- Purpose: bring the line wire's 100 A into the top contact of a pole-mounted fuse cutout.
- It is held by a vertical M10 bolt, on a flat copper contact 32 mm wide. Take the bolt's axis and that contact's top face as datum. The bolt's 20 mm washer and hexagon head sit on the terminal and are tightened from above.
- A wire clamp bears against the terminal's rear face, 31.5 mm behind the bolt, and covers heights from 15 to 50 mm. Its two ears stand 34 mm apart and must straddle the terminal, so that it can't turn.
- The clamp's M10 carriage bolt lies 34 mm high. Its head, 24 mm across and 5 mm thick, is in front; the neck is 10 mm square and 3.8 mm long. It has to be tightened with one spanner.
- The wire may pull with 200 N in any direction, at up to 43 mm high and 35 mm behind the bolt.
- Open air, all weathers; 20,000 pieces a year.

Strength sets the thickness here, not current. The wire can pull 53 mm from the middle of the foot's bolt hole, so that section sees 200 × 53 / 87.5 mm³ = 121 MPa in 5 mm copper. At 3 mm it would be 337 MPa, too much even for half-hard copper. The current then has 105 mm² beside either hole, under 1 A/mm².

The terminal is a plain L, stamped from copper ETP, bent once and tinned for its bolted joints. The inside radius is 5 mm, one thickness.

It is 32 mm wide, which leaves the clamp's ears 1 mm a side. The upright's position puts its rear face where the clamp needs it, and leaves 11.5 mm between the carriage bolt's head and the foot's washer for a socket.

An 11 mm square hole holds the 10 mm neck, so one spanner tightens the clamp. The neck is shorter than the plate is thick and can't foul the clamp. The upright ends 68 mm high.

The model, in build123d:

```python
"""Top terminal."""

from build123d import *

BOLT_HOLE = 11
BOLT_EDGE = 14
STRAP_W = 32
BRACKET_T, BRACKET_CORNER, BRACKET_X, SQUARE = 5, 2.5, -29, 11
TOP_BRACKET_PATH, TOP_CLAMP_Z = [(BOLT_EDGE, BRACKET_T / 2), (BRACKET_X, BRACKET_T / 2, 5), (BRACKET_X, 68)], 34


def strap(path, t, corner, width=STRAP_W):
    """A bent strip with rounded corners."""
    with BuildPart() as part:
        with BuildLine(Plane.XZ) as middle:
            FilletPolyline([p[:2] for p in path], radius=[p[2] + t / 2 for p in path[1:-1]])
        with BuildSketch(Plane.YZ.offset(path[0][0])), Locations((0, path[0][1])):
            Rectangle(width, t)
        sweep(path=middle.wire())
        ends = [part.faces().sort_by_distance((x, 0, z))[0] for x, z in (path[0], path[-1])]
        fillet([edge for end in ends for edge in end.edges().sort_by(SortBy.LENGTH)[:2]], corner)
    return part.part


path = TOP_BRACKET_PATH
clamp_z = TOP_CLAMP_Z

with BuildPart() as bracket:
    add(strap(path, BRACKET_T, BRACKET_CORNER))
    Cylinder(BOLT_HOLE / 2, 2 * BRACKET_T, mode=Mode.SUBTRACT)
    with Locations((BRACKET_X, 0, clamp_z)):
        Box(BRACKET_T, SQUARE, SQUARE, mode=Mode.SUBTRACT)  # for the neck of an ISO 8678 M10 bolt

result = bracket.part
```
